Design the lid's half of a suitcase hinge; there are two in a case, 100,000 a year. The datum is the axis of the 3 mm hinge pin. The other half's knuckles leave a gap of 23 mm in the middle of a hinge 50 mm wide. The lid's seat lies 8.5 mm inward of the axis, measured 18 mm up from it, and leans 3 degrees further inward as it rises. It is free from 7 to 26 mm up, and has two 3.3 mm holes at 18 mm up, 28 mm apart. Between pin and seat a band of the frame stands out to 5.1 mm inward of the axis. The lid swings 185 degrees, and a hard-packed case pulls 125 N on the hinge, along the seat. Rain reaches it.

A stamped leaf of 1.5 mm mild steel, nickel-plated, suits 100,000 a year: one progressive die blanks, pierces, steps and curls it.

The leaf has to pass the band, so it leaves the knuckle 3.1 mm inward of the axis, 2 mm clear of the band, and then steps down to the seat. Its flange has the seat's 3 degree lean and ends 25 mm up.

One knuckle, 22 mm wide, fits the gap with 0.5 mm a side. It is curled through 260 degrees to a 3.2 mm bore.

The pull acts 7.75 mm off the flange's middle. Across the two holes, 43 mm of width remain: 125 × 7.75 / 16.1 = 60 MPa, where this steel yields at 140 or more.

The holes are 3.5 mm, a little larger than those in the lid, so that the hinge can be lined up before it is riveted. The free corners have a 4 mm radius.

CAD program (CadQuery, mm):

```python
"""Short leaf. The pin's axis is z; x points outward and y up.
JOGGLE, LEAF_RIVET_Z and LEAF_END are heights from a level 10.5 mm below the axis."""

from math import cos, radians, sin, tan
import cadquery as cq

RECESS = 10.7
VINYL = 0.5
SHEET = 1.5
HINGE_Z = 10.5
HINGE_W = 50
KNUCKLE_W = 22
CURL_R = 1.6
CURL = 260
LEAF_CORNER = 4
JOGGLE, LEAF_RIVET_Z, LEAF_END, LEAF_PITCH = (16.5, 23), 28.5, 35.5, 28
SEAT, SEAT_LEAN, LEAF_HOLE = 3.4, 3, 3.5  # the flange lies on the lid's seat; its holes leave room to line it up
BLOCK_H = 12.2
KNUCKLE_CUT = CURL_R + SHEET + 0.5
HINGE_OUT = BLOCK_H + VINYL - RECESS + SHEET + CURL_R


def pair(pitch):
    return -pitch / 2, pitch / 2


def strip(line, start, direction, thickness, width):
    """Bent sheet along a middle line in the XY plane."""
    plane = cq.Plane(origin=start, xDir=(0, 0, 1), normal=direction)
    return cq.Workplane(plane).rect(width, thickness).sweep(line)


def leaf_point(z, shift):
    return SHEET / 2 - SEAT - (z - LEAF_RIVET_Z) * tan(radians(SEAT_LEAN)) - HINGE_OUT, z + shift


def leaf_line(shift):
    """From the flange on the lid's seat, over the frame's band, into the knuckle. shift: the y of the level from which heights count."""
    r = CURL_R + SHEET / 2
    points = [leaf_point(LEAF_END, shift), leaf_point(JOGGLE[1], shift), (-r, JOGGLE[0] + shift), (-r, 0)]
    flange = cq.Wire.makePolygon([cq.Vector(*p) for p in points]).fillet(1.5 * SHEET)
    start, middle, end = [
        cq.Vector(r * cos(radians(a)), r * sin(radians(a))) for a in (180, 180 + CURL / 2, 180 + CURL)
    ]
    curl = cq.Edge.makeThreePointArc(start, middle, end)
    tail = cq.Edge.makeLine(end, end + curl.tangentAt(1) * (SHEET + 0.02))
    return cq.Wire.assembleEdges([*flange.Edges(), curl, tail])


SHORT_GAPS = [(z, HINGE_W - KNUCKLE_W) for z in pair(HINGE_W)]
shift = -HINGE_Z
gaps = SHORT_GAPS

flange_end = cq.Vector(*leaf_point(LEAF_END, shift))
flange_dir = cq.Vector(*leaf_point(JOGGLE[1], shift)) - flange_end

part = strip(leaf_line(shift), flange_end, flange_dir, SHEET, HINGE_W)
part = (
    part.edges()
    .filter(lambda e: e.Length() < 2 * SHEET)
    .sort(lambda e: e.Center().y)[-2:]
    .fillet(LEAF_CORNER)
)
for z, width in gaps:
    part = part.cut(cq.Workplane("XY").box(2 * KNUCKLE_CUT, 2 * KNUCKLE_CUT, width).translate((0, 0, z)))

rivet_plane = cq.Plane(
    origin=(*leaf_point(LEAF_RIVET_Z, shift), 0),
    xDir=(0, 0, 1),
    normal=(cos(radians(SEAT_LEAN)), sin(radians(SEAT_LEAN)), 0),
)
holes = (
    cq.Workplane(rivet_plane)
    .pushPoints([(z, 0) for z in pair(LEAF_PITCH)])
    .circle(LEAF_HOLE / 2)
    .extrude(SHEET, both=True)
)

result = part.cut(holes)
```
